The zoom ring of a motorised lens turns a cam sleeve inside it through 120°, without play. Take the front face of the iris ring behind it as datum. The cam sleeve, 57.9 mm outside, runs on the lens barrel and reaches from 1.4 mm behind the datum to 62.4 mm ahead. It has one radial tapped hole M2, 14.1 mm ahead of the datum, to tie it to the ring. Two 20-tooth pinions, module 0.6 and 3 mm wide, start 0.8 mm ahead of the datum with their axes 40.75 mm from the lens axis: one drives, the other reads the position. The focus ring starts at 41.6 mm and needs a journal for its 62 mm bore, 5.7 mm deep. The drive can put 0.44 N m on the ring, and one turn of a pinion should move it about 63°. Production is 150 a year.

One pinion turn for 63° of ring is a ratio of 5.75, so the ring has 115 teeth. With module 0.6 the pitch diameter is 69 mm, and the centres are 0.25 mm wider than the theoretical 40.5 mm, which leaves room for play.

The ring is turned from 6061 tube to 66 mm outside and 58 mm inside, to slip over the cam sleeve that carries it. The gear band's tooth roots lie at 67.5 mm, above the body, so the hob runs out freely on both sides.

At the front a 61.9 mm spigot, 5.7 mm long, reaches into the focus ring and is its journal. That leaves 0.2 mm free at each end.

A countersunk M2 screw ties ring to sleeve: its cone centres in the hole and takes up the play. At 0.44 N m it carries only 0.44 / 0.029 = 15 N. The head sits 0.6 mm below the surface. The ring is anodised black.

The model, in CadQuery:

```python
"""Zoom ring. z = 0 is its rear face, 0.2 mm ahead of the iris ring's front face, and z runs forward.

The constants ending in _Z count from the camera's front face, where the iris ring's front face is at 61.9.
"""

from math import acos, cos, degrees, pi, radians, sin, tan
import cadquery as cq

MODULE = 0.6
BACKLASH = 0.03
RING_D = 66
RING_BORE = 58
RING_SPIGOT_D = 62
RING_TEETH = 115
GEAR_W = 3
GEAR_Z = {"iris": 58.7, "zoom": 62.7, "focus": 104.2}
ZOOM_RING_Z, RING_SPIGOT_L = (62.1, 103.3), 5.7
RING_SCREWS_Z = (76, 132.5)
EDGE = 0.3


def polar(r, angle):
    return r * cos(radians(angle)), r * sin(radians(angle))


def gear(teeth):
    """Involute teeth of 20 degrees, the first on +x."""
    r = MODULE * teeth / 2
    pressure = radians(20)
    base, root, tip = r * cos(pressure), r - 1.25 * MODULE, r + MODULE

    def involute(a):
        return tan(a) - a

    def half(at):
        return degrees(pi / 2 / teeth - BACKLASH / 2 / r + involute(pressure) - involute(acos(min(base / at, 1))))

    sketch = cq.Sketch()
    for k in range(teeth):
        a, b = 360 * k / teeth, 360 * (k + 1) / teeth
        sketch.arc(*[polar(at, a - half(at)) for at in (root, r, tip)])
        sketch.segment(polar(tip, a - half(tip)), polar(tip, a + half(tip)))
        sketch.arc(*[polar(at, a + half(at)) for at in (tip, r, root)])
        sketch.segment(polar(root, a + half(root)), polar(root, b - half(root)))
    return sketch.assemble()


ZOOM_RING_L = ZOOM_RING_Z[1] - ZOOM_RING_Z[0]
RING_SCREW_SUNK = 0.6

# Ring and spigot, with their square outer corners chamfered
ring = (
    cq.Workplane("XY")
    .circle(RING_D / 2)
    .extrude(ZOOM_RING_L)
    .edges(">Z")
    .chamfer(EDGE)
    .faces(">Z")
    .workplane()
    .circle(RING_SPIGOT_D / 2 - 0.05)
    .extrude(RING_SPIGOT_L)
    .faces(">Z")
    .workplane()
    .hole(RING_BORE)
    .faces("<Z or >Z")
    .edges()
    .chamfer(EDGE)
)

# Gear band
teeth = (
    cq.Workplane("XY", origin=(0, 0, GEAR_Z["zoom"] - ZOOM_RING_Z[0]))
    .placeSketch(gear(RING_TEETH).circle((RING_D + RING_BORE) / 4, mode="s"))
    .extrude(GEAR_W)
)
ring = ring.union(teeth)

# A countersunk screw ties a ring to its cam without play.
result = (
    ring.copyWorkplane(cq.Workplane("YZ", origin=(RING_D / 2, 0, RING_SCREWS_Z[0] - ZOOM_RING_Z[0])))
    .pushPoints([(0, 0)])
    .cskHole(2.2, 4.5 + 2 * RING_SCREW_SUNK, 90, depth=(RING_D - RING_BORE) / 2 + 0.5)
)
```
